We want one curved body panel that serves as a toy car's right-hand mudguard and also as the right half of its bonnet: two per car, 100,000 a year.

Datum: a pin hole's centre in the flat root face. x runs outward, y along the root, z up. All pins are 4.85 mm snap pins with 5.8 mm collars.

As a mudguard, it takes a pin along x at y = 16, z = 0, and an upright pin from below at x = 12, y = 16, whose collar sits at z = -4. As a bonnet half, it takes pins along x at y = 0 and y = 16, both at z = 0, and one along y at x = 28, z = 8, entering from y = -4. Here too an upright pin comes from below at x = 12, y = 16: the far end of a long pin, whose collar sits at z = -12. Spare holes on the 8 mm grid help other models.

It should look like bodywork from above and stay within x = 47. A child lifts the 260 g car by its outer edge, 2.6 N upward. No sharp corners.

Pins come in from three directions, so the panel is a thin skin with a block of holes wherever pins enter. It's ABS, moulded with slides for the root and for the edge.

The skin is 1.1 mm thick and curves over at a radius of 23.9 mm, which stiffens it against the lift at its edge far better than a flat sheet would. It reaches 39 mm out, and its tip and lower corner are rounded to 1.5 mm.

The root block has four holes, at y = 0, 8 and 16 and one above the first, so both uses are covered with two to spare. It is about 7 mm deep, and a pin's lip catches on its back. Under the high edge runs a spine with two holes, at x = 20 and 28. The upright pin has its own barrel, and a round opening in the skin above it lets the tool form the hole from both sides. Pockets between the holes keep the walls even.

The model, in CadQuery:

```python
"""Short panel A."""

import math
import cadquery as cq

PITCH = 8
BEAM_T = 7.8  # along the holes
BEAM_W = 7.4
HOLE_D = 4.95
RECESS_D = 6.1
RECESS_DEPTH = 0.8
SEAT = BEAM_T / 2 - RECESS_DEPTH  # floor of a recess, from the beam's middle
RING_R = 3.65  # wall round a hole
POCKET_W = 5
POCKET_DEPTH = 2.8
DRAFT = 1
BORE_DRAFT = 0.7
HOLE_DRAFT = 1.2
RECESS_DRAFT = 5
GRIP_L = 2.8  # straight land of a gripping hole
HOLE_LAND = 1
PIN_LIP_D = 5.4  # across the prongs; toward the slit the lip fades into the pin: a hand needs 10 to 15 N
PANEL_R = 23.9
PANEL_EDGE_R = BEAM_T / 2
PANEL_SKIN = 1.1
PANEL_ROOT = 0.1
PANEL_BARREL_X = 1.5 * PITCH
PANEL_SCOOP_D = 7.7
PANEL_LIP_X = 17
PANEL_DIMPLE_R = 5
PANEL_TIP_R = 1.5
SHORT_PANEL_HOLES = 2  # in the spine
SHORT_PANEL_EDGE = [(36.5, -PANEL_EDGE_R), (39.5, -0.5), (26.5, 16.5), (13, 18)]


def lean(height, draft=DRAFT):
    return height * math.tan(math.radians(draft))


def polar(radius, degrees, x=0, y=0):
    return x + radius * math.cos(math.radians(degrees)), y + radius * math.sin(math.radians(degrees))


def turned(points):
    """A solid of revolution about z through (radius, z) points."""
    return cq.Workplane("XZ").polyline(points).close().revolve(360, (0, 0, 0), (0, 1, 0))


def drafted(d, start, end, draft=DRAFT):
    """A round core or boss along z: d across at start, narrowing toward end."""
    return turned([(0, start), (d / 2, start), (d / 2 - lean(abs(end - start), draft), end), (0, end)])


RECESS = [(RECESS_D / 2 - lean(RECESS_DEPTH, RECESS_DRAFT), SEAT), (RECESS_D / 2, PITCH / 2), (0, PITCH / 2)]


def pin_hole():
    half = [(HOLE_D / 2, HOLE_LAND), (HOLE_D / 2 + lean(SEAT, HOLE_DRAFT), SEAT), *RECESS]
    return turned([*[(r, -z) for r, z in reversed(half)], *half])


def side_hole():
    """A pin hole that one slide forms from +z, with a recess for the pin's collar there and a straight land at the far end."""
    return turned([(0, -SEAT), (HOLE_D / 2, -SEAT), (HOLE_D / 2, GRIP_L - SEAT), (HOLE_D / 2 + lean(2 * SEAT - GRIP_L, HOLE_DRAFT), SEAT), *RECESS])


PANEL_CENTRE = PITCH + PANEL_EDGE_R - PANEL_R
PANEL_HOLES = [(0, 0), (PITCH, 0), (2 * PITCH, 0), (0, PITCH)]
PANEL_BARREL = (PANEL_BARREL_X, 2 * PITCH, 0)
PANEL_BLOCK_END = PITCH / 2 + SEAT


def panel_profile(start, inset, lipped=False):
    """What lies under the skin's outer face, moved in by inset, as seen from the root."""
    r, big, low = PANEL_EDGE_R - inset, PANEL_R - inset, -2 * PITCH
    blend = math.degrees(math.atan2(-PANEL_CENTRE, 2 * PITCH))
    arc = lambda angle: polar(big, angle, y=PANEL_CENTRE)
    edge = lambda angle: polar(r, angle, x=2 * PITCH)
    top = arc(110 if lipped else 90)
    profile = (
        cq.Workplane("YZ", origin=(start, 0, 0))
        .moveTo(*top)
        .threePointArc(arc(70), edge(blend))
        .threePointArc(edge(blend / 2), edge(0))
        .lineTo(2 * PITCH + r, low)
    )
    if lipped:
        return profile.lineTo(top[0], low).close()
    return (
        profile.lineTo(-r, low)
        .lineTo(-r, PITCH)
        .threePointArc(polar(r, 135, y=PITCH), top)
        .close()
    )


def panel_envelope(inset, start=PANEL_ROOT, end=8 * PITCH):
    root = panel_profile(start, inset).extrude(PANEL_LIP_X - start)
    return root.union(panel_profile(PANEL_LIP_X, inset, True).extrude(end - PANEL_LIP_X))


def panel_root_cores():
    """Pin holes and pockets that a slide forms in the panel's root."""
    corner = PANEL_EDGE_R + 0.1
    window = (
        cq.Sketch()
        .push([(0, PANEL_CENTRE)])
        .circle(PANEL_R - PANEL_SKIN - 0.1)
        .reset()
        .push([(corner + PITCH, corner + PITCH / 2)])
        .rect(2 * PITCH, PITCH, mode="i")
        .reset()
        .vertices()
        .fillet(0.4)
    )
    cores = cq.Workplane("YZ").placeSketch(window).extrude(PANEL_BLOCK_END - PANEL_SKIN, taper=BORE_DRAFT)
    pockets = (
        cq.Workplane("YZ")
        .center(PITCH, 0)
        .slot2D(2 * PITCH + POCKET_W, POCKET_W)
        .extrude(POCKET_DEPTH)
        .union(
            cq.Workplane("YZ")
            .center(0, PITCH / 2)
            .slot2D(PITCH + POCKET_W, POCKET_W, 90)
            .extrude(POCKET_DEPTH)
        )
        .cut(cq.Workplane("YZ").pushPoints(PANEL_HOLES).circle(RING_R).extrude(POCKET_DEPTH))
    )
    cores = cores.union(pockets)
    hole = side_hole().rotate((0, 0, 0), (0, 1, 0), -90)
    for y, z in PANEL_HOLES:
        cores = cores.union(hole.translate((PITCH / 2, y, z)))
    return cores


def spine_holes(count):
    return [(PANEL_BARREL_X + k * PITCH, 0, PITCH) for k in range(1, count + 1)]


def panel_spine_cores(count):
    """Pin holes and pockets that a slide forms in the panel's spine."""
    spots = [(x, z) for x, _, z in spine_holes(count)]
    first, last = spots[0][0], spots[-1][0]
    back = cq.Workplane("XZ", origin=(0, -PITCH / 2, 0))
    cores = (
        back.center((first + last) / 2, PITCH)
        .slot2D(last - first + POCKET_W, POCKET_W)
        .extrude(-POCKET_DEPTH)
        .cut(
            cq.Workplane("XZ", origin=(0, -PITCH / 2, 0))
            .pushPoints(spots)
            .circle(RING_R)
            .extrude(-POCKET_DEPTH)
        )
    )
    hole = side_hole().rotate((0, 0, 0), (1, 0, 0), 90)
    for spot in spine_holes(count):
        cores = cores.union(hole.translate(spot))
    return cores


def panel_scoop():
    return drafted(PANEL_SCOOP_D + 0.2, 1.5 * PITCH, BEAM_T / 2)


def panel_block():
    """The root block, before the skin's outer face trims it."""
    r = PANEL_EDGE_R
    side = [
        (0, -PITCH),
        (PANEL_BLOCK_END - lean(2.5 * PITCH, BORE_DRAFT), -PITCH),
        (PANEL_BLOCK_END, 1.5 * PITCH),
        (0, 1.5 * PITCH),
    ]
    return (
        cq.Workplane("YZ")
        .center(PITCH, 0)
        .slot2D(2 * PITCH + 2 * r, 2 * r)
        .extrude(PITCH)
        .union(cq.Workplane("XY").box(PITCH, 3 * PITCH, 2 * PITCH, centered=False).translate((0, -r, 0)))
        .intersect(cq.Workplane("XZ").polyline(side).close().extrude(3 * PITCH, both=True))
    )


def panel_spine(holes):
    """The row of holes under the high edge, before the skin's outer face trims it."""
    last = spine_holes(holes)[-1][0]
    section = [
        (-PANEL_EDGE_R, 0),
        (SEAT - lean(1.5 * PITCH, BORE_DRAFT), 0),
        (SEAT, 1.5 * PITCH),
        (-PANEL_EDGE_R, 1.5 * PITCH),
    ]
    return (
        cq.Workplane("XZ")
        .moveTo(2 * PITCH, PITCH - BEAM_W / 2)
        .lineTo(last, PITCH - BEAM_W / 2)
        .threePointArc(polar(BEAM_W / 2, -45, last, PITCH), (last + BEAM_W / 2, PITCH))
        .lineTo(last + BEAM_W / 2, 2 * PITCH)
        .lineTo(2 * PITCH, 2 * PITCH)
        .close()
        .extrude(PITCH, both=True)
        .intersect(cq.Workplane("YZ").polyline(section).close().extrude(8 * PITCH))
    )


def panel(edge, holes):
    shroud = drafted(PANEL_SCOOP_D + 2 * PANEL_SKIN, 1.5 * PITCH, BEAM_T / 2 - PANEL_SKIN)  # round the scoop
    lip_room = (  # room for a pin's lip
        cq.Workplane("XZ", origin=(0, SEAT, 0))
        .pushPoints([(x, z) for x, _, z in spine_holes(holes)])
        .circle(PIN_LIP_D / 2 + 0.1)
        .extrude(-1)
    )
    dimple = (
        cq.Workplane("XY")
        .sphere(PANEL_DIMPLE_R)
        .translate((PANEL_BARREL_X, 0.5, PITCH + PANEL_EDGE_R - 0.4 + PANEL_DIMPLE_R))
    )
    return (
        panel_block()
        .union(panel_spine(holes))
        .union(shroud.translate(PANEL_BARREL))
        .intersect(panel_envelope(0))
        .union(panel_skin(edge))
        .cut(panel_draft())
        .union(drafted(BEAM_W + 0.2, BEAM_T / 2, -BEAM_T / 2).translate(PANEL_BARREL))
        .cut(pin_hole().translate(PANEL_BARREL))
        .cut(panel_scoop().translate(PANEL_BARREL))
        .cut(panel_root_cores())
        .cut(panel_spine_cores(holes))
        .cut(lip_room)
        .cut(dimple)
    )


def panel_skin(edge):
    r = PANEL_EDGE_R
    outline = (
        cq.Workplane("XY")
        .polyline([(0, -r), *edge, (PANEL_BARREL_X, 3 * PITCH), (0, 3 * PITCH)])
        .close()
        .extrude(2 * PITCH)
        .edges("|Z")
        .filter(lambda e: (round(e.Center().x, 1), round(e.Center().y, 1)) in edge[1:3])
        .fillet(PANEL_TIP_R)
    )
    return (
        panel_envelope(0)
        .cut(panel_envelope(PANEL_SKIN, 0))
        .intersect(outline)
        .cut(
            cq.Workplane("XY")
            .box(2 * PITCH, 2 * PITCH, PITCH, centered=(False, True, False))
            .translate((PANEL_BLOCK_END, 0, -BEAM_W / 2))
        )
    )


def panel_draft():
    """Wedges that give draft to the panel's back, under its widest line."""
    r, tall = PANEL_EDGE_R, 2 * PITCH
    wedges = cq.Workplane("XY")
    for start, length, z in ((0, PANEL_LIP_X, PITCH), (PANEL_LIP_X, 6 * PITCH, PITCH + r - PANEL_SKIN)):
        wedges = wedges.union(
            cq.Workplane("YZ", origin=(start, 0, 0))
            .polyline([(-r, z), (-r - 1, z), (-r - 1, z - tall), (-r + lean(tall, BORE_DRAFT), z - tall)])
            .close()
            .extrude(length)
        )
    return wedges


def make_short_panel_a():
    return panel(SHORT_PANEL_EDGE, SHORT_PANEL_HOLES)


result = make_short_panel_a()
```
